Design the guard over the outlet of a 96 mm ducted fan, which blows outward from a washing robot with 15 N of thrust; the year's need is 300. From the fan's axis and the collar's top face: the collar is 138 across with a 108 mm mouth in a 2.5 mm wall, the fan's flange lies directly under that wall, three M4 threads in it sit on a 119 mm circle at 90, 210 and 330 degrees, and the fan's 38 mm hub ends 12 mm below the face. The blades turn about 80 mm down; fingers must not reach them, the air must get out, and rain, sun and an occasional push by hand must do no harm.

Fingers and airflow pull against each other. Three thin rings, 1.2 mm wide at radii of 25, 32 and 39, leave gaps of 5.8 to 6.4 mm. At 80 mm from the blades such gaps are safe, and about 4,200 mm² stays open.

Three 7 mm spokes, and three of 3 mm midway between them, tie the rings to a 36 mm hub, which lies over the fan's own hub and so blocks little air. Printed PA12 suits the thin rings at 300 a year, with no tool to pay for.

Rings only 3 mm deep, on the three wide spokes alone, are too weak for a push by hand: the outer one then runs 75 mm from spoke to spoke, so a fingertip's 50 N bends it with 50 × 75 / 8 = 470 N·mm on 1.8 mm³, or 260 MPa, where PA12 bears about 48, and a broken ring lets a finger through. So the rings are 6 mm deep, up to the spokes' outer face, and the three narrow spokes shorten the outer one's span to 41 mm, measured between the spokes' middles: 50 × 41 / 8 = 256 N·mm on 7.2 mm³ is about 36 MPa.

A spigot 107.2 across centres the cap in the mouth. It is 2 mm deep, so it stops 0.5 mm short of the fan's flange. The 130 mm rim is 3 mm thick under the screws, which reach through the wall into the fan.

The model, in CadQuery:

```python
"""Pod cap."""

import cadquery as cq

COLLAR_BORE = 108
CAP_D, CAP_PCD = 130, 119
GUARD_RINGS = (25, 32, 39)  # as deep as the cap's spokes, with gaps under 6.5 mm

OUTERMOST = cq.selectors.RadiusNthSelector(-1)


def spin(corners):
    """Revolves corners (radius, z) about Z."""
    return cq.Workplane("XZ").polyline(corners).close().revolve(360, (0, 0, 0), (0, 1, 0))


rim = spin([(46, -2), (COLLAR_BORE / 2 - 0.4, -2), (COLLAR_BORE / 2 - 0.4, 0), (CAP_D / 2, 0), (CAP_D / 2, 3), (54, 3), (53, 7), (48, 7)])
rim = rim.edges("%CIRCLE").edges(">Z").fillet(1.5)
rim = rim.edges("%CIRCLE").edges(OUTERMOST).edges(">Z").fillet(1)

hub = spin([(0, -2), (18, -2), (18, 6), (11, 6), (10, 4), (0, 4)])
hub = hub.edges("%CIRCLE").edges(">Z").edges(OUTERMOST).fillet(2)

base = cq.Workplane("XY", origin=(0, 0, -2))
cap = rim.union(base.polarArray(33, 90, 360, 3).rect(36, 7).extrude(6))
cap = cap.union(base.polarArray(33, 150, 360, 3).rect(36, 3).extrude(6))  # halves the rings' span, so that they bear a push by hand
cap = cap.union(hub)
for r in GUARD_RINGS:
    cap = cap.union(base.circle(r + 0.6).circle(r - 0.6).extrude(6))

cap_screws = cq.Workplane("XY").polarArray(CAP_PCD / 2, 90, 360, 3).circle(4.5 / 2).extrude(8)
cap = cap.cut(cap_screws)

result = cap
```
